Design the block that stands between two stations of a blotting press. It anchors one latch pin for each lid and guides a tray on either side. Datum: the block's middle, on the pan's floor.

- Trays: centred 72.5 mm to each side, body 97 mm wide, rim 103 mm wide with its underside 11.9 mm up. They are lowered in by a gloved hand and need about 0.5 mm of play a side.
- Latch pins: 4 x 16 mm, crosswise, 8.8 mm up at mid-length, their inner ends 7.2 mm off the middle. Each is pulled up with 81 N (140 x 168/145, halved).
- Handle cheeks: two, side by side, filling 14.9 mm each side of the middle. They are round, of 35 mm radius about an axis 36 mm up and 4 mm forward, and dip to 1 mm above the floor.
- Mounting: plinths 11 mm across and 5 mm high, 68 mm fore and aft, over M4 threads. Silicone caps of 9.4 mm cover the screws.
- Closed lids pass 16 mm up.
- Buffer and alcohol reach it.
- Yearly need: 3,000.

The block has to hold two pins against 81 N each and still leave room for both handle cheeks. Glass-filled polyamide, injection moulded, gives the pin seats strength at low cost.

One trough, 31.2 x 70 mm, takes both cheeks with about 0.7 mm of side clearance. It has no floor, because the cheeks come within 1 mm of the pan.

Each pin sits in some 7.7 mm of plastic and reaches into the trough. With the load 4.5 mm inside the wall, the peak bearing pressure is 81/(4 x 7.7) + 6 x 81 x 8.35/(4 x 7.7²) = 20 MPa. A solid bridge 8 mm wide surrounds each seat; a rim along each side of the trough, 4.4 mm wide and 4.7 mm deep, is too narrow to core and stays solid too. Elsewhere the block is cored to walls of about 2 mm.

The flanks stand upright for about 5 mm to guide the tray, then lean back 2.5 mm as a lead-in. They end 11.8 mm up, just under the tray's rim. At each pin a boss 9 mm wide stands upright to the same height and interrupts the lead-in: a tray set down more than about 1 mm off centre lands on it and must be shifted by hand.

Screw pillars rest on the plinths, and 9 mm wells above them grip the caps. A slide on each side forms the pin seats.

CAD program (build123d, mm):

```python
"""Centre block."""

import math
from build123d import *

CUT = Mode.SUBTRACT
SIDES = (-1, 1)
WALL = 2.5
DRAFT = 1
LEAST_DRAFT = 0.6
M4_CLEAR = 4.5
CAP_D = 9
WIDTH = 300
PAN_Z = 105
STATION_X, STATION_Y = 72.5, 57
PLINTH_Z = 110  # no hole in the pan opens lower
PIVOT_Y = 53
PIVOT_Z = 141
STRIKE_D = 4
STRIKE_R = 27.5
STRIKE_ANGLE = math.degrees(math.asin((STATION_Y - PIVOT_Y) / STRIKE_R))
STRIKE_Z = PIVOT_Z - STRIKE_R * math.cos(math.radians(STRIKE_ANGLE))
BAY_W, GUIDE_GAP, FLANK_Z, FLANK_L = 105, 98, 116.8, 144
BLOCK_L = 156
BLOCK_Z = 119.5
TROUGH_L = 70
STRIKE_WALL = 4.4
BLOCK_SCREW_Y = 68
CENTRE_BLOCK_W, BLOCK_WALL = 2 * STATION_X - BAY_W, 2


def outline(points):
    """A face through (x, y) or (x, y, corner radius)."""
    with BuildSketch() as sketch:
        Polygon(*[p[:2] for p in points], align=None)
        for p in points:
            if len(p) > 2:
                fillet(sketch.vertices().sort_by_distance((*p[:2], 0))[0], p[2])
    return sketch.face()


def oblong(width, y0, y1, r, x=0):
    with BuildSketch() as sketch:
        with Locations((x, (y0 + y1) / 2)):
            RectangleRounded(width, abs(y1 - y0), r)
    return sketch.face()


def both_sides(half):
    return outline(half + [(-p[0], *p[1:]) for p in half[::-1] if p[0]])


def drafted(face, start, end, draft=DRAFT, plane=Plane.XY):
    """The face extruded from start to end along the plane's normal, narrowing on its way."""
    solid = Solid.extrude(face, (0, 0, abs(end - start)))
    if draft:
        solid = solid.draft(solid.faces().sort_by(Axis.Z)[1:-1], Plane.XY, draft)
    return plane.offset(start) * (solid if end > start else solid.mirror(Plane.XY))


def pad(width, y0, y1, z0, z1, r, x=0, draft=DRAFT):
    return drafted(oblong(width, y0, y1, r, x), z0, z1, draft)


def pegs(places, d, start, end, draft=0, plane=Plane.XY):
    """A round boss or hole at each place."""
    high = abs(end - start)
    peg = Solid.make_cone(d / 2, d / 2 - high * math.tan(math.radians(draft)), high) if draft else Solid.make_cylinder(d / 2, high)
    return [plane * Location((*p, start), (0 if end > start else 180, 0, 0)) * peg for p in places]


def span(size, middle=0):
    return middle - size / 2, middle + size / 2


def cheek_trough(half, sides, wider=0, longer=0):
    width, x = (2 * (half - STRIKE_WALL), 0) if len(sides) > 1 else (4 * half, half + STRIKE_WALL)
    return pad(width + 2 * wider, *span(TROUGH_L + 2 * longer), BLOCK_Z - PAN_Z, -1, 1.5, x)


def strike_seat(half, side):
    seat, = pegs([(0, STRIKE_Z - PAN_Z)], STRIKE_D, side * (half - STRIKE_WALL - 1), side * WIDTH, plane=Plane.YZ)
    return seat


def block_holes():
    return pegs([(0, s * BLOCK_SCREW_Y) for s in SIDES], M4_CLEAR, 0, PLINTH_Z + WALL - PAN_Z)


half = CENTRE_BLOCK_W / 2
sides = SIDES

top, ledge, seat, screws = BLOCK_Z - PAN_Z, FLANK_Z - PAN_Z, PLINTH_Z - PAN_Z, [(0, s * BLOCK_SCREW_Y) for s in SIDES]
reach = half + (BAY_W - GUIDE_GAP) / 2

def flanks(inset):
    x0, x1 = inset - reach, reach - inset if 1 in sides else 0
    slope = drafted(both_sides([(reach, 0), (reach - inset + 0.4, 4), (reach - inset - 2.5, ledge - inset)]), *span(BLOCK_L), 0, Plane.XZ)
    return pad(x1 - x0, *span(FLANK_L - 2 * inset), 0, ledge - inset, 3 - inset, (x0 + x1) / 2) & slope

with BuildPart() as block:
    add(pad(2 * half, *span(BLOCK_L), 0, top, 5))
    fillet(block.edges().group_by(Axis.Z)[-1], 1)
    add([flanks(0), *(pad(6, *span(9), 0, ledge, 1, s * (reach - 3.2)) for s in sides)])
    wells = pegs(screws, CAP_D + 3, top, seat, LEAST_DRAFT)
    bridge = pad(WIDTH, *span(STRIKE_D + 4), top, STRIKE_Z - PAN_Z - STRIKE_D, 1)
    room = pad(2 * (half - BLOCK_WALL), *span(BLOCK_L - 2 * BLOCK_WALL), 0, top - BLOCK_WALL, 3)
    add(room.cut(cheek_trough(half, sides, STRIKE_WALL, BLOCK_WALL), *wells), mode=CUT)
    add(flanks(BLOCK_WALL).cut(cheek_trough(half, sides, BLOCK_WALL, BLOCK_WALL), bridge, *wells), mode=CUT)
    add(cheek_trough(half, sides), mode=CUT)
    add(pegs(screws, CAP_D, top, seat + WALL, LEAST_DRAFT) + block_holes(), mode=CUT)
    add([strike_seat(half, s) for s in sides], mode=CUT)

result = block.part
```
